The overflow pipe in our waterjet tank needs a cap that keeps offcuts out and sets the water level. The pipe is of painted steel. It stands upright, 48.3 mm outside with a 3.2 mm wall, and ends 18 mm below the tops of the slats that carry the sheet. Still water should stand 10 mm below those tops. About 3 L/min arrives while cutting.

The nearest slat is 38 mm from the pipe's axis, and the tank's rim is 83 mm above the pipe's end. The water carries fine garnet that settles everywhere, so the operator must be able to clean the thing daily without tools. 40 a year.

The level and the daily cleaning decide the shape. It is a loose cap, 60 mm across and 50 high, turned from acetal bar: it doesn't rust onto the pipe, and it lifts off by hand. Its socket is 50 mm wide and 15 deep, with a chamfer at the mouth to find the pipe. A socket of 48.8 mm would leave 0.25 mm a side on a bare pipe of nominal size. That is too tight: pipe of this size may measure 48.8 mm, paint adds about 0.2, and garnet grains of about 0.2 mm wedge in whatever gap is left. The 50 mm leave at least 0.5 mm a side and a 5 mm wall.

Above the socket's shoulder the bore matches the pipe's 41.9 mm. Eight 10 mm holes go through the wall with their centres 18 mm up. Their lower edges are then 2 mm below the pipe's end, so they cut through the shoulder and the water runs freely over that end. Edges just level with it would leave a skin of no thickness on the shoulder. Between the holes the shoulder keeps eight lands, each at least 8 mm wide, to rest on the pipe. Above the pipe's end the holes together open 539 mm2, so 3 L/min would pass at only 93 mm/s if they were full; in practice the water rises a few millimetres over that end. The top is closed, 5 mm thick. At 40 pieces a year a lathe and a drill are enough.

The cap can't hold the still level by the height of its holes. Its shoulder only rests on the pipe, so in idle hours water seeps under it and sinks toward the pipe's end, 18 mm below the slats' tops instead of 10. The pipe's own end must set the level, so the pipe's designer is asked to make the pipe 8 mm longer. The cap is drawn to suit: it rises with the pipe, and its top is then still 40 mm below the tank's rim. Until the pipe is longer, the level is missed: still water stands 18 mm below the slats' tops, 8 mm too low.

The model, in CadQuery:

```python
"""Strainer. z = 0 is the cap's foot; the pipe's end comes at z = 15."""

import cadquery as cq

PIPE_D = 48.3
PIPE_WALL = 3.2
STRAINER_D, STRAINER_H, STRAINER_SEAT, STRAINER_HOLES = 60, 50, 15, (10, 18)  # holes: diameter, height; they cut through the shoulder, so that the pipe's end sets the level


def turned(profile):
    """Revolves (radius, z) points about z."""
    return cq.Workplane("XZ").polyline(profile).close().revolve(360, (0, 0, 0), (0, 1, 0))


# sits loose on the overflow pipe and lifts off for cleaning
r, socket, bore = STRAINER_D / 2, PIPE_D / 2 + 0.85, PIPE_D / 2 - PIPE_WALL  # the socket has room for the thickest pipe, its paint and garnet
cap = turned([(0, STRAINER_H), (r - 2, STRAINER_H), (r, STRAINER_H - 2), (r, 0), (socket + 1, 0), (socket, 1), (socket, STRAINER_SEAT), (bore, STRAINER_SEAT),
              (bore, STRAINER_H - 5), (0, STRAINER_H - 5)])

drill = cq.Workplane("YZ", origin=(r - 12, 0, STRAINER_HOLES[1])).circle(STRAINER_HOLES[0] / 2).extrude(12)
for angle in range(0, 360, 45):
    cap = cap.cut(drill.rotate((0, 0, 0), (0, 0, 1), angle))

result = cap
```
